- Rear half of the flared cover between a robot's base and torso. It pulls off straight back for service, once the torso's rear half is off.
- Datum: centreline, seam plane (y = 0, rear positive), heights above ground.
- The front half meets it at y 0. Half widths there: about 184 mm at 248, 174 at 280, 138 at 345, 116 at 415, 118 at 450.
- The front half's lip, 1.15 mm thick, reaches 3 mm past the seam on the inside. Its place fore and aft scatters by about 1 mm. The seam must not step.
- Below: a grey band that ends at 247.5.
- Above: the torso's lower edge, on the plane z = 453 + 0.46 y. This cover must run up inside it.
- Fixings: faces with M4 nuts at (±75, 125, 272) and (±40, 94.5, 425).
- Load: a knee or bag; about 110 N from the side tips the robot.
- 1,000 a year. Screws may show from behind only.

A large curved show part with inner details repeats 1,000 times a year, so it is moulded: white ABS, 3 mm thick. The shell leans in 1.5° from the seam and its lower rim rises slightly rearward, so it leaves the mould straight back, the way it also comes off the robot.

Along the seam a rebate that reaches to y 4.2 takes the front half's 3 mm lip. That leaves 1.2 mm behind the lip for the scatter. The outer edges of the halves need the same room: at y -0.3 and y 0.3 they would stand only 0.6 mm apart and butt first, 0.4 mm short of the 1 mm scatter. So this half's edge stands back at y 0.9, which opens the seam to 1.2 mm; the lip still covers it from inside. The rebate alone stops the lip moving outward; short fingers at four heights on each side reach behind it and stop it moving inward.

Four sunk wells carry the M4 screws down to the frame's faces, with a 3 mm floor under each head. One rib across and three upright, 8 mm high, stiffen the broad back against a knee. They are 1.3 mm thick at the tip, which keeps their roots from marking the outside.

The top edge runs 6 mm up inside the torso, so no gap shows there.

CAD program (build123d, mm):

```python
"""Skirt rear."""

import functools
import math
from bisect import bisect
from itertools import accumulate
from build123d import *

WALL = 3  # the shell's thickness
DRAFT = 1.5  # the shells lean in from their seams
SEAM = 0.9  # from the seam plane back to this half's edge; the front half's stands 0.3 ahead of the plane, and the 1.2 between them takes the scatter
TONGUE = 3  # the front shells' lip, which laps into the rear ones
TONGUE_ROOM, SKIRT_ROOM = 0.4, 1.2  # behind the lip's end; the skirt's halves hang on bent tabs 225 apart, and need more
RIB_T, RIB_H, RIB_DRAFT = 1.3, 8, 0.55  # a rib's tip, height and draft; its root stays under 0.6 of the wall
SKIRT_RIBS = {-1: [((-130, 308), (130, 308))] + [((x, 285), (x, 405)) for x in (-65, 65)], 1: [((-115, 335), (115, 335))] + [((x, 262), (x, z)) for x, z in ((-100, 365), (0, 480), (100, 365))]}
SKIRT_FINGERS = (270, 340, 385, 430)
SKIRT_FOOT, FOOT_RISE = 248, 0.012  # the lower rim rises from the seam, for draft
BARREL_ROWS = [(240, 186, -144, 188, 3.4, 2.3), (280, 174, -137, 173, 3.4, 2.3), (320, 159, -128, 157, 3.4, 2.3), (380, 140, -116, 140, 3.3, 2.4), (450, 136, -112, 138, 3.2, 2.8), (536, 146, -116, 146, 3.2, 3.2)]
FLARE_ROWS = [(236, 226, -157, 262, 3.4, 2.4), (275, 190, -132, 222, 3.2, 2.4), (310, 162, -114, 183, 2.9, 2.3), (345, 138, -102, 147, 2.8, 2.3), (380, 122, -95, 127, 2.7, 2.3), (415, 116, -92, 120, 2.7, 2.4), (450, 118, -92, 120, 2.7, 2.6), (490, 124.5, -94, 122.5, 2.7, 2.6), (532, 130, -96, 130, 2.7, 2.45)]
WAIST = (453, 0.46)  # the torso's lower edge: height above ground at y = 0, and its rise toward the rear
WAIST_LAP = 6  # the skirt runs this far up inside the torso
SHEET = 2
POST = 15
POST_Y = (-55, 85)
FRONT_FACE, REAR_FACE = POST_Y[0] - POST / 2 - SHEET, POST_Y[1] + POST / 2 + SHEET
SKIRT_TABS = {-1: (95, -100, 272), 1: (75, 125, 272)}
SKIRT_FIX = {-1: [SKIRT_TABS[-1], (40, FRONT_FACE, 392)], 1: [SKIRT_TABS[1], (40, REAR_FACE, 425)]}  # each also at -x


def outline(row, mid, side=0):
    """A row's section: closed, or only its front (side -1) or rear (1), which leans in by the draft and runs on past the parting."""
    z, half, front, rear, *full = row

    def at(turn):
        c, s = math.cos(turn), math.sin(turn)
        power, deep = (full[1], rear - mid) if s > 0 else (full[0], front - mid)
        rise = abs(round(s, 9)) ** (2 / power) * deep
        lean = math.tan(math.radians(DRAFT)) * abs(rise * side)
        return Vector((half - lean) * math.copysign(abs(round(c, 9)) ** (2 / power), c), mid + rise, z)

    spans = 14 if side else 32
    fine = [at(side * math.pi * k / 600 if side else math.pi / 2 + math.pi * k / 300) for k in range(601)]
    if side:
        past = Vector(math.tan(math.radians(DRAFT)), -side, 0) * (TONGUE + 2)
        fine = [fine[0] + past, *fine, fine[-1] + Vector(-past.X, past.Y, 0)]
    run = [0, *accumulate((b - a).length for a, b in zip(fine, fine[1:]))]
    spots = [(bisect(run, s := run[-1] * k / spans) - 1, s) for k in range(spans)]
    points = [fine[i] + (fine[i + 1] - fine[i]) * ((s - run[i]) / (run[i + 1] - run[i])) for i, s in spots]
    if not side:
        return Wire([Edge.make_spline(points, periodic=True, parameters=list(range(spans + 1)))])
    ways = [(b - a).normalized() * (run[-1] / spans) for a, b in (fine[:2], fine[-2:])]
    return Wire([Edge.make_spline([*points, fine[-1]], ways, parameters=list(range(spans + 1)), scale=False), Edge.make_line(fine[-1], fine[0])])


def even(rows, count, stretch=1):
    """Rows at even steps, on curves that pass through the given ones and never overshoot them."""
    steps = [math.hypot(stretch * (b[0] - a[0]), max(abs(v - u) for u, v in zip(a[1:4], b[1:4]))) for a, b in zip(rows, rows[1:])]
    rates = [[(v - u) / h for u, v in zip(a, b)] for a, b, h in zip(rows, rows[1:], steps)]
    slopes = [rates[0], *([2 * p * q / (p + q) if p * q > 0 else 0 for p, q in zip(a, b)] for a, b in zip(rates, rates[1:])), rates[-1]]
    out = []
    for i in range(count):
        s, k = i * sum(steps) / (count - 1), 0
        while k < len(steps) - 1 and s > steps[k]:
            s, k = s - steps[k], k + 1
        t, h = s / steps[k], steps[k]
        out.append([(1 + 2 * t) * (1 - t) ** 2 * a + t * (1 - t) ** 2 * h * p + t * t * (3 - 2 * t) * b + t * t * (t - 1) * h * q for a, b, p, q in zip(rows[k], rows[k + 1], slopes[k], slopes[k + 1])])
    return out


def inset(rows, wall, dome=False):
    """The rows of the surface that lies one wall inside; a dome's rows also move along its axis."""
    out = []
    for k, row in enumerate(rows):
        a, b = rows[max(k - 1, 0)], rows[min(k + 1, len(rows) - 1)]
        tilts = [math.atan2(way * (b[i] - a[i]), b[0] - a[0]) for i, way in ((1, 1), (2, -1), (3, 1))]
        shift = wall * sum(map(math.sin, tilts)) / 3 * dome
        across = [(wall - shift * math.sin(t)) / math.cos(t) for t in tilts]
        out.append([row[0] + shift, row[1] - across[0], row[2] + across[1], row[3] - across[2], *row[4:]])
    return out


def smooth(rows, wall=0.0, side=0, mid=None, count=14, dome=False, stretch=1):
    """A smooth solid through rows, or the room one wall inside it."""
    return Solid.make_loft([outline(r, mid(r[0]) if mid else (r[2] + r[3]) / 2, side) for r in inset(even(rows, count, stretch), wall, dome)])


def beyond(origin, normal, size=2400):
    """All that lies on the normal's side of a plane."""
    return Solid.make_box(size, size, size, Plane((-size / 2, -size / 2, 0))).moved(Plane(origin, x_dir=(1, 0, 0), z_dir=normal).location)


def above(slope, lift=0.0):
    return beyond((0, 0, slope[0] + lift), (0, -slope[1], 1))


def below(slope, lift=0.0):
    return beyond((0, 0, slope[0] + lift), (0, slope[1], -1))


def skirt_mid(z):
    return 0


def one(shape):
    """The solid that a boolean leaves."""
    return max(shape.solids(), key=lambda s: s.bounding_box(optimal=False).diagonal)


@functools.cache
def skirt_body(side, wall=0.0):
    """The flare of the waist, cut off by the steeper barrel of the hip: they meet in the crease."""
    return one(smooth(FLARE_ROWS, wall, side, skirt_mid).intersect(smooth(BARREL_ROWS, wall, side, skirt_mid, count=9)))


def peg(at, way, d, length, draft=0.0):
    """A round boss or hole from a point along a way; it widens by the draft."""
    plane, far = Plane(at, z_dir=way), d / 2 + length * math.tan(math.radians(draft))
    return Solid.make_cone(d / 2, far, length, plane) if draft else Solid.make_cylinder(d / 2, length, plane)


def pairs(points):
    return [(s * x, *rest) for x, *rest in points for s in (-1, 1)]


def reach(body, at, way):
    """How far it is from a point inside a body to its skin."""
    return max((p - Vector(at)).dot(Vector(way)) for p, _ in body.find_intersection_points(Axis(at, way)))


def blade(at, way, along, deep, width, spread):
    """A thin plate that starts at a point, and runs along the pull with a rib's draft; it widens by the spread."""
    plane, grow = Plane(at, x_dir=along, z_dir=way), 2 * deep * math.tan(math.radians(RIB_DRAFT))
    ends = [Wire.make_polygon([(a * w / 2, b * t / 2, z) for a, b in ((-1, -1), (1, -1), (1, 1), (-1, 1))]) for w, t, z in ((width, RIB_T, 0), (width + 2 * spread, RIB_T + grow, deep))]
    return Solid.make_loft(ends, ruled=True).moved(plane.location)


def rib(room, start, end, way, high=RIB_H):
    """A rib on the skin that lies along the pull from a line; it runs out at both ends."""
    start, end, way = Vector(start), Vector(end), Vector(way)
    across, deep = (end - start).cross(way).normalized(), high + 8
    sections = []
    for k in range(11):
        at = start + (end - start) * k / 10
        tip = at + way * (reach(room, at, way) - (high if 0 < k < 10 else -0.5))
        sections.append(Wire.make_polygon([tip + way * z + across * s * (RIB_T / 2 + z * math.tan(math.radians(RIB_DRAFT))) for s, z in ((-1, 0), (1, 0), (1, deep), (-1, deep))]))
    return Solid.make_loft(sections, ruled=True)


def shell_ribs(body, side, runs, mid):
    return [rib(body(side, WALL), *[(x, mid(z), z) for x, z in run], (0, side, 0)) for run in runs]


def fingers(body, heights, mid, end_room=TONGUE_ROOM):
    """Ribs of a rear shell that reach behind the front shell's lip, so that the seam cannot step either way."""
    out, deep = [], TONGUE + end_room + 0.2
    for z in heights:
        edge, y = reach(body(-1, WALL), (0, mid(z) - 1, z), (1, 0, 0)), mid(z)
        for s in (-1, 1):
            finger = one(blade((s * (edge + 1), y - TONGUE - 1, z), (0, 1, 0), (1, 0, 0), 60, 12, 1).intersect(body(1, WALL - 1)))
            mouth = Face(Wire.make_polygon([(s * (edge + x), y + v, z - 2) for x, v in ((-1.4, -TONGUE - 2), (-0.4, -1), (-0.3, deep), (9, deep), (9, -TONGUE - 2))]))
            out.append(one(finger.cut(Solid.extrude(mouth, (0, 0, 4)))))
    return out


def well(at, way, by=0.0):
    """A sunk screw seat; "by" goes into its wall."""
    return peg(Vector(at) + Vector(way) * by, way, 14 - 2 * min(by, 2.2), 110, 1)


def well_holes(at, way):
    return [well(at, way, WALL), peg(Vector(at) - Vector(way), way, 4.5, WALL + 2)]


def skirt_parting(side, by):
    """All that lies on the other half's side of a plane that stands "by" inside this half."""
    return beyond((0, side * by, 0), (0, -side, 0))


def half_shell(body, parting, side, wall, inside=(), raised=(), end_room=TONGUE_ROOM):
    """A shell with its bosses; the front one has a tongue along the seam, the rear one a rebate."""
    outer = body(side).cut(parting(side, SEAM))
    room = body(side, wall).cut(*inside) if inside else body(side, wall)
    if side < 0:
        return one(outer.fuse(one(body(side, wall - 1.15).cut(parting(side, -TONGUE))), *raised).cut(room))
    shell = one(outer.cut(room).cut(one(body(side, wall - 1.45).intersect(parting(side, TONGUE + end_room)))))
    return one(shell.fuse(*raised)) if raised else shell


def skirt_ends(side):
    return [below((SKIRT_FOOT, side * FOOT_RISE)), above(WAIST, WAIST_LAP)]


way, fixes = (0, 1, 0), pairs(SKIRT_FIX[1])
with BuildPart() as skirt:
    add(half_shell(skirt_body, skirt_parting, 1, WALL, [well(at, way) for at in fixes] + shell_ribs(skirt_body, 1, SKIRT_RIBS[1], skirt_mid), fingers(skirt_body, SKIRT_FINGERS, skirt_mid, SKIRT_ROOM), SKIRT_ROOM))
    add(skirt_ends(1), mode=Mode.SUBTRACT)
    add([cut for at in fixes for cut in well_holes(at, way)], mode=Mode.SUBTRACT)

result = skirt.part
```
